Five 400 V studs stand in an open-topped terminal block on a wall-mounted static var generator. Fingers must be kept off them (IP20), yet an electrician should see every lug without undoing anything.

Positions are from the midpoint between the block's two fixing screws, on the top plate.

- Block with end caps: 157 mm wide, 36 mm high, reaching 35 mm back. Its sides lean in by 0.75°.
- Block's front wall: outer face 53 mm forward, 3 mm thick. Cables up to 25 mm² leave through its 11 mm slots, open at the top, and turn upward.
- M4 threads in the plate: 89 mm to each side, 6 mm forward.
- Keep clear: air vents from 40 mm back and from 102 mm to the left; 8 mm screw heads 89 mm to each side, 29 mm forward; the case top, 45 mm above the plate.

It must survive a 5 g transport knock and indoor air at 40 °C, and must resist flame. The maker's moulds have no slides. Yearly need: 1,200.

Seeing the lugs while keeping fingers out calls for a clear hood. Flame-retardant polycarbonate is transparent and tough, and injection moulding gives hood and feet in one piece.

Walls and roof are 3 mm. The inside is 158 mm wide and 36.4 mm high, so it clears the end caps by 0.5 mm at each side and 0.4 mm above. The rear wall ends 38.5 mm back, 1.5 mm short of the vents.

The front is open and starts 8.5 mm behind the block's face, which gives the cables room to turn up. Between the roof's edge and the block's front wall 7.7 mm remains, too narrow for a 12 mm finger. An empty cable slot widens this gap, so IP20 is to be tested there.

That open end leans back 3°, so the mould halves close on each other there without rubbing. The other sides have 0.75° of draft, and everything releases in a straight pull.

A foot at each side has a 5 mm hole for its M4 screw. The hood weighs about 0.09 kg, so the knock is only 0.09 × 9.81 × 5 = 4.4 N.

The model, in CadQuery:

```python
"""Terminal cover. A hood over studs and lugs. The cables rise in front of it, out of the block's slots."""

import math

import cadquery as cq

PLAY = 0.2
DRAFT = 0.75
SHUT_OFF = 3
WAYS = 5
WAY_PITCH = 26
BLOCK_D = 70
BLOCK_H = 36
BARRIER = 3
CAP_W = 12
BLOCK_W = WAYS * WAY_PITCH + BARRIER
NOSE = 18
GUARD_T, GUARD_FOOT, GUARD_OPEN = 3, 14, 8.5  # clear cover
GUARD_X, GUARD_REAR = BLOCK_W / 2 + CAP_W + 0.5 + GUARD_T, BLOCK_D / 2 + 0.5
GUARD_SCREWS = [(s * (GUARD_X + GUARD_FOOT / 2), -6) for s in (-1, 1)]


def guard_room():
    outline = (
        cq.Sketch()
        .push([(0, GUARD_REAR - BLOCK_D)])
        .rect(2 * (GUARD_X - GUARD_T), 2 * BLOCK_D)
        .reset()
        .vertices()
        .fillet(2)
    )
    return (
        cq.Workplane("XY")
        .placeSketch(outline)
        .extrude(BLOCK_H + 2 * PLAY, taper=DRAFT)
        .faces(">Z")
        .edges()
        .fillet(1)
    )


def guard_block():
    """The hood's outside; its open front leans back."""
    front = GUARD_OPEN - BLOCK_D / 2 - NOSE
    rear = GUARD_REAR + GUARD_T
    height = BLOCK_H + 2 * PLAY + GUARD_T
    lean = height * math.tan(math.radians(SHUT_OFF))
    front_cut = (
        cq.Workplane("YZ")
        .polyline([(front, 0), (front + lean, height), (front - 2 * NOSE, height), (front - 2 * NOSE, 0)])
        .close()
        .extrude(2 * GUARD_X, both=True)
    )
    return (
        cq.Workplane("XY")
        .center(0, (front - NOSE + rear) / 2)
        .rect(2 * GUARD_X, rear - front + NOSE)
        .extrude(height, taper=DRAFT)
        .cut(front_cut)
        .edges("not #Z")
        .fillet(2)
    )


feet = (
    cq.Sketch()
    .push([(x - x / abs(x), y) for x, y in GUARD_SCREWS])
    .rect(GUARD_FOOT + 2, 2 * GUARD_FOOT)
    .reset()
    .vertices()
    .fillet(1.5)
)

guard = (
    guard_block()
    .faces(">Z")
    .edges()
    .fillet(1)
    .union(cq.Workplane("XY").placeSketch(feet).extrude(GUARD_T, taper=DRAFT))
    .cut(guard_room())
    .cut(cq.Workplane("XY").pushPoints(GUARD_SCREWS).circle(5 / 2).extrude(GUARD_T))
)

result = guard
```
